- Insulates the rear half of a stepper's stator from its windings and carries a small circuit board.
- z = 0 on the stator's rear face, +z away from it. The stack is 33.5 mm long; a second insulator fills the slots from the front.
- Eight slots between 5.6 mm wide poles, from 20 mm (back of the pole shoe) to 25 mm (yoke) from the axis; mouths 1.9 mm.
- Winding: 42 turns of 0.475 mm wire a pole, fed through the mouths, building up 4.3 mm over each pole's end. A 0.25 mm film lies on one coil.
- Board: 0.8 mm thick, with 1.8 mm notches at ±22.5° and ±67.5°, centred 26.3 mm from the axis. It needs at least 1 mm of air above the film.
- Cap around it: eight flats 25.9 mm from the axis, 9.35 mm deep, with a hub of up to 38 mm diameter in the middle.
- 48 V; windings up to 130 °C. 10,000 a year.

Thin, deep slot liners next to hot copper call for a stiff plastic that flows well: PA6 with 30% glass, injection-moulded. Slot liners, the walls that hold the end turns and the board's pegs come out as one piece.

The liners are 0.85 mm thick and 16.45 long, just short of mid-stack, so the two insulators never butt before they seat. They enter the slots with 0.1 mm of play and taper by 0.5°, which also lets them leave the mould. Slits of about 2 mm line up with the slot mouths and let the wire in.

Over the poles the turns reach 0.85 + 4.3 = 5.15 mm, and the film 5.4 mm. The rim is 6.6 high, so the board lies 1.2 mm above the film. Four 1.4 mm pegs, 1.6 high, stand at the rim's corners in the board's notches. Their tips, at 8.2 mm, stay clear of the cap.

CAD program (FreeCAD, mm):

```python
"""Rear insulator. With four pegs that locate the terminal board."""

import math
import FreeCAD as App
import Part
from FreeCAD import Vector

SHEET, STATOR_SHEETS = 0.5, 67
STACK_L = SHEET * STATOR_SHEETS  # the height holds, not the count: the press gauges the strip, and ends the stack within half a sheet of it
POLES = 8
POLE_W = 5.6
SHOE_BACK, YOKE = 20, 25  # from the axis to the flat back of a pole shoe, and to the yoke
SLOT_CORNER = 26.4
LINER, LINER_PLAY, LINER_DRAFT = 0.85, 0.1, 0.5
LINER_L = STACK_L / 2 - 0.3
GUARD, RIM, RIM_DRAFT = 19.7, 25.2, 1  # the walls that keep the end turns in
REAR_RIM_H = 6.6
WIRE_SLIT = 2.2
PEG_D, PEG_H, PEG_R = 1.4, 1.6, 26.3
TAIL_ANGLES = (-67.5, -22.5, 22.5, 67.5)


def polar(r, angle):
    return r * math.cos(math.radians(angle)), r * math.sin(math.radians(angle))


def lean(angle, length):
    return length * math.tan(math.radians(angle))


HALF_POLE = 180 / POLES


def octagon(apothem, rotation=HALF_POLE):
    r = apothem / math.cos(math.radians(HALF_POLE))
    return [polar(r, rotation + 2 * HALF_POLE * i) for i in range(POLES)]


def rectangle(x0, x1, width):
    return [(x0, -width / 2), (x1, -width / 2), (x1, width / 2), (x0, width / 2)]


def tapered(low, z_low, high, z_high):
    """Solid with flat drafted sides between two outlines."""
    wires = []
    for points, z in ((low, z_low), (high, z_high)):
        corners = [Vector(x, y, z) for x, y in points]
        wires.append(Part.makePolygon(corners + corners[:1]))
    return Part.makeLoft(wires, True, True)


def around(shape, start=0):
    """One copy of the shape per pole."""
    return [shape.rotated(Vector(0, 0, 0), Vector(0, 0, 1), start + 2 * HALF_POLE * i) for i in range(POLES)]


def slot_corners(inset=0):
    """The winding slot between the first two poles, counter-clockwise; inset for its lining."""
    back, yoke, side, corner = SHOE_BACK + inset, YOKE - inset, POLE_W / 2 + inset, SLOT_CORNER - inset
    c, s = polar(1, HALF_POLE)
    half = [(back, side), (yoke, side), (yoke, (corner - yoke * c) / s)]
    c2, s2 = polar(1, 2 * HALF_POLE)
    other = [(u * c2 + v * s2, u * s2 - v * c2) for u, v in reversed(half)]
    return [*half, *other, polar(back / c, HALF_POLE)]


def winding_room(rim_h):
    """One funnel for all slots, from the rim to the liners' tips, with the wire slits; it opens out over the poles as the bed of the end turns."""
    inset = LINER_PLAY + LINER
    at_rim = inset - lean(LINER_DRAFT, rim_h)
    at_tip = inset + lean(LINER_DRAFT, LINER_L)

    d = lean(LINER_DRAFT, LINER_L + LINER)
    x0, x1, width = SHOE_BACK - 1, YOKE + 1, POLE_W + 2 * at_tip
    pole = tapered(rectangle(x0, x1, width), -LINER_L,
                   rectangle(x0 + d, x1 - d, width - 2 * d), LINER)

    d = lean(LINER_DRAFT, rim_h + LINER_L)
    slit = tapered(rectangle(GUARD + d, YOKE - 1 - d, WIRE_SLIT - 2 * d), -LINER_L,
                   rectangle(GUARD, YOKE - 1, WIRE_SLIT), rim_h)

    outer = tapered(octagon(YOKE - at_tip), -LINER_L, octagon(YOKE - at_rim), rim_h)
    corners = tapered(octagon(SLOT_CORNER - at_tip, 0), -LINER_L,
                      octagon(SLOT_CORNER - at_rim, 0), rim_h)
    inner = tapered(octagon(SHOE_BACK + at_tip), -LINER_L, octagon(SHOE_BACK + at_rim), rim_h)

    room = outer.common(corners).cut(inner)
    room = room.cut(around(pole))
    return room.fuse(around(slit, HALF_POLE)).removeSplitter()


rim_h = REAR_RIM_H
pegs = [polar(PEG_R, a) for a in TAIL_ANGLES]

liner = tapered(slot_corners(LINER_PLAY + lean(LINER_DRAFT, LINER_L)), -LINER_L,
                slot_corners(LINER_PLAY), 0)

body = tapered(octagon(RIM), 0, octagon(RIM - lean(RIM_DRAFT, rim_h)), rim_h)
body = body.cut(tapered(octagon(GUARD), 0, octagon(GUARD + lean(RIM_DRAFT, rim_h)), rim_h))
body = body.fuse(around(liner)).removeSplitter()
body = body.cut(winding_room(rim_h))
body = body.fuse([Part.makeCylinder(PEG_D / 2, PEG_H, Vector(x, y, rim_h)) for x, y in pegs])

result = body.removeSplitter()
Part.show(result)
```
